Please design the moving table of a small precision stage. Heights are from the stage's foot, x and y from the table's middle, x along the travel.

The working face is at z 30 and takes fixtures with M4 at the corners and mid-sides of a 50 mm square, M3 on a 32 mm square and 3 mm dowels at x ±25, y ±10. Below hang two V-rails, 60 mm long: tops at z 20, outer sides at y ±24.5, M2 screws at y ±22, x ±7.5 and ±22.5. One rail must be adjustable sideways to preload the rollers.

The fixed rails reach z 20 inside y ±18.1, and the fixed deck z 14 inside y ±18.5 and 13.5 outside. A drive housing, 24 mm wide, reaches z 22.8. A nut block with its top at z 23.5 hangs from two M3 screws at x 0, y ±8. A sensor flag needs M2 holes at x ±14, z 24 on either flank. The load is 50 N in any direction, in a dry laboratory. We build 30 a year.

The table is an upside-down channel, 70 x 60 mm, milled from 6061 so that a stage carried by another stays light. Both rail seats and the dowel holes come from one holding, which keeps fixtures true to the travel.

The underside steps up toward the middle. Rail seats are at z 20, a relief at 20.5 clears the fixed rails, and a tunnel at 23.5 clears the housing by 0.7 mm. The roof over the tunnel is 6.5 mm. The M4 threads elsewhere are 7.1 mm long, so a screw that fits them still stops at z 22.9 when it is used over the housing.

One rail sits against a solid wall. The other has 0.3 mm of room, and four M2.5 set screws through its 5.2 mm wall push it in, one opposite each rail screw. The skirts end at z 14.5, clear of the fixed deck. Both flanks carry the flag's holes, so one table suits either hand.

The model, in CadQuery:

```python
"""Stage table."""

import cadquery as cq

UP = (0, 0, 1)
DOWN = (0, 0, -1)
FRONT = (0, -1, 0)
BACK = (0, 1, 0)
PITCH = {1.6: 0.35, 2: 0.4, 2.5: 0.45, 3: 0.5, 4: 0.7, 5: 0.8, 6: 1, 8: 1.25}
TAP_DRILL = {2: 1.6, 2.5: 2.05, 3: 2.5, 4: 3.3, 8: 6.8}
CLEARANCE = {1.6: 1.8, 2: 2.4, 2.5: 2.9, 3: 3.4, 4: 4.5, 6: 6.6, 8: 9}
COUNTERBORE = {2.5: 5, 3: 6, 4: 8, 8: 15}
DOWEL_SLIP = 0.02
EDGE = 0.4  # chamfer round the working face
STAGE_W = 60
STAGE_H = 30
TABLE_L = 70
STAGE_CORNER = 1
MOUNT_PITCH = 50
FIXTURE_PITCH = 32
DOWEL_D = 3
TABLE_DOWEL_PITCH = 20
SKIRT_Z, RELIEF_Z, ROOF_Z, PRELOAD_GAP = 14.5, 20.5, 23.5, 0.3  # underside of the table
RAIL_H = 6
RAIL_Z = 14
GUIDE_Y = 18.5
GUIDE_W = 12
RAIL_PITCH = 15
RAIL_HOLE_Y = 3.5
GUIDE_Z, RAIL_TOP = RAIL_Z + RAIL_H / 2, RAIL_Z + RAIL_H
GUIDE_IN, GUIDE_OUT = GUIDE_Y - GUIDE_W / 2, GUIDE_Y + GUIDE_W / 2
BLOCK_SCREW_PITCH, BLOCK_SCREW_SINK = 16, 3.2
FLAG_Z = 24
FLAG_PITCH = 28


def facing(at, out):
    """A workplane on a face that looks along out, with its x along the table."""
    return cq.Workplane(cq.Plane(origin=at, xDir=(1, 0, 0), normal=out))


def drilled(mouths, size, depth):
    """Plain holes, as solids to cut away, from their mouths into the face."""
    return mouths.circle(size / 2).extrude(-depth)


def tapped(mouths, size, length):
    """Blind threads, with the tap drill running on two pitches deeper."""
    return drilled(mouths, size, length).union(drilled(mouths, TAP_DRILL[size], length + 2 * PITCH[size]))


def cleared(mouths, size, depth, sink):
    """Counterbored clearance holes."""
    return drilled(mouths, CLEARANCE[size], depth).union(drilled(mouths, COUNTERBORE[size], sink))


top = facing((0, 0, STAGE_H), UP)
roof = facing((0, 0, ROOF_Z), DOWN)
rail_seats = facing((0, 0, RAIL_TOP), DOWN)
front = facing((0, -STAGE_W / 2, 0), FRONT)
back = facing((0, STAGE_W / 2, 0), BACK)

TABLE_THREADS = tapped(top.rarray(MOUNT_PITCH / 2, MOUNT_PITCH, 3, 2), 4, 7.1)
TABLE_ROOF_THREADS = drilled(top.rarray(MOUNT_PITCH, 1, 2, 1), 4, STAGE_H - ROOF_Z)  # M4 over the screw
TABLE_FIXTURE_THREADS = tapped(top.rarray(FIXTURE_PITCH, FIXTURE_PITCH, 2, 2), 3, 6)
TABLE_DOWELS = drilled(roof.rarray(MOUNT_PITCH, TABLE_DOWEL_PITCH, 2, 2), DOWEL_D + DOWEL_SLIP, STAGE_H - ROOF_Z)
TABLE_BLOCK_HOLES = cleared(top.rarray(1, BLOCK_SCREW_PITCH, 1, 2), 3, STAGE_H - ROOF_Z, BLOCK_SCREW_SINK)
TABLE_RAIL_THREADS = tapped(rail_seats.rarray(RAIL_PITCH, 2 * (GUIDE_Y + RAIL_HOLE_Y), 4, 2), 2, 4.7)
TABLE_PRELOAD_THREADS = drilled(
    facing((0, -STAGE_W / 2, GUIDE_Z), FRONT).rarray(RAIL_PITCH, 1, 4, 1),
    2.5,
    STAGE_W / 2 - GUIDE_OUT - PRELOAD_GAP,
)
TABLE_FLAG_THREADS = [
    tapped(facing((0, s * STAGE_W / 2, FLAG_Z), out).rarray(FLAG_PITCH, 1, 2, 1), 2, 4.2)
    for s, out in ((1, BACK), (-1, FRONT))
]

# seats of the outer rails, relief over the inner ones, tunnel over the drive
underside = (
    cq.Workplane("YZ")
    .polyline(
        [
            (-GUIDE_OUT - PRELOAD_GAP, 0),
            (-GUIDE_OUT - PRELOAD_GAP, RAIL_TOP),
            (-GUIDE_Y, RAIL_TOP),
            (-GUIDE_Y, RELIEF_Z),
            (-GUIDE_IN, RELIEF_Z),
            (-GUIDE_IN, ROOF_Z),
            (GUIDE_IN, ROOF_Z),
            (GUIDE_IN, RELIEF_Z),
            (GUIDE_Y, RELIEF_Z),
            (GUIDE_Y, RAIL_TOP),
            (GUIDE_OUT, RAIL_TOP),
            (GUIDE_OUT, 0),
        ]
    )
    .close()
    .extrude(TABLE_L, both=True)
)

table = (
    cq.Workplane("XY", origin=(0, 0, SKIRT_Z))
    .rect(TABLE_L, STAGE_W)
    .extrude(STAGE_H - SKIRT_Z)
    .edges("|Z")
    .chamfer(STAGE_CORNER)
    .faces(">Z")
    .edges()
    .chamfer(EDGE)
    .cut(underside)
    .cut(TABLE_THREADS)
    .cut(TABLE_ROOF_THREADS)
    .cut(TABLE_FIXTURE_THREADS)
    .cut(TABLE_BLOCK_HOLES)
    .cut(TABLE_RAIL_THREADS)
    .cut(TABLE_DOWELS)
    .cut(TABLE_PRELOAD_THREADS)
)
for threads in TABLE_FLAG_THREADS:
    table = table.cut(threads)

result = table
```
